M6 bolts pass upright through thin aluminium tubes that carry a spray drone's tank and radars. The tubes are 25.4 mm outside with a 1.2 mm wall, and would flatten when the nuts are tightened. A filler inside the tube at each bolt has to prevent that. The bolt holes are 6.6 mm, through the tube's middle, and lie 151 mm from its nearer end; the filler must be brought in from that end and stay put before the bolt is fitted. At a tank support the bolt carries about 250 N downward at full thrust. Make 1,200 a year.

The filler only has to stand between the tube's upper and lower walls, so a solid round plug does it. It is turned and parted from 6061-T6 bar, the same metal family as the tube, and cross-drilled in a jig.

The tube's bore is 23.0 mm. At 22.8 mm the plug slides 151 mm down it and leaves 0.1 mm all round for adhesive, which keeps it in place until the bolt is in. Tightening can flatten the tube by no more than the gaps above and below the plug, 0.2 mm together.

These are nominal sizes. A drawn tube's wall can be 0.1 mm too thick, which makes the bore 22.8 mm and leaves a 22.8 mm plug no play at all. So the bores of each batch of tubes are measured before the plugs are turned, and the plugs are made 0.2 mm smaller than the tightest: 22.6 mm for a bore of 22.8 mm. The tightest bore is entered in the model as `CROSS_BORE`, and the plug's diameter and cross hole follow it. The model is shown with the nominal 23.0 mm, which gives the 22.8 mm plug.

The plug is 16 mm long, with a 6.6 mm hole across its middle. That leaves 4.7 mm of metal on each side of the bolt along the tube. Both ends have a 0.5 mm chamfer, so that they enter the tube easily.

The model, in CadQuery:

```python
"""Crush plug, drawn standing on one end: z runs along the tube, and the upright bolt's hole lies along x."""

import cadquery as cq

LEAD_IN = 0.5
CROSS_D = 25.4
CROSS_WALL = 1.2
CROSS_BORE = CROSS_D - 2 * CROSS_WALL  # nominal; for each batch of tubes, enter the tightest bore measured before plugs are turned
CRUSH_D, CRUSH_L = CROSS_BORE - 0.2, 16  # plugs under the bolts that pass through a cross tube
CLEAR = {3: 3.4, 4: 4.5, 5: 5.5, 6: 6.6, 8: 9}

bolt_hole = (
    cq.Workplane("YZ", origin=(0, 0, CRUSH_L / 2))
    .circle(CLEAR[6] / 2)
    .extrude(CRUSH_D, both=True)
)

plug = (
    cq.Workplane("XY")
    .circle(CRUSH_D / 2)
    .extrude(CRUSH_L)
    .faces("<Z or >Z")
    .edges()
    .chamfer(LEAD_IN)
    .cut(bolt_hole)
)

result = plug
```
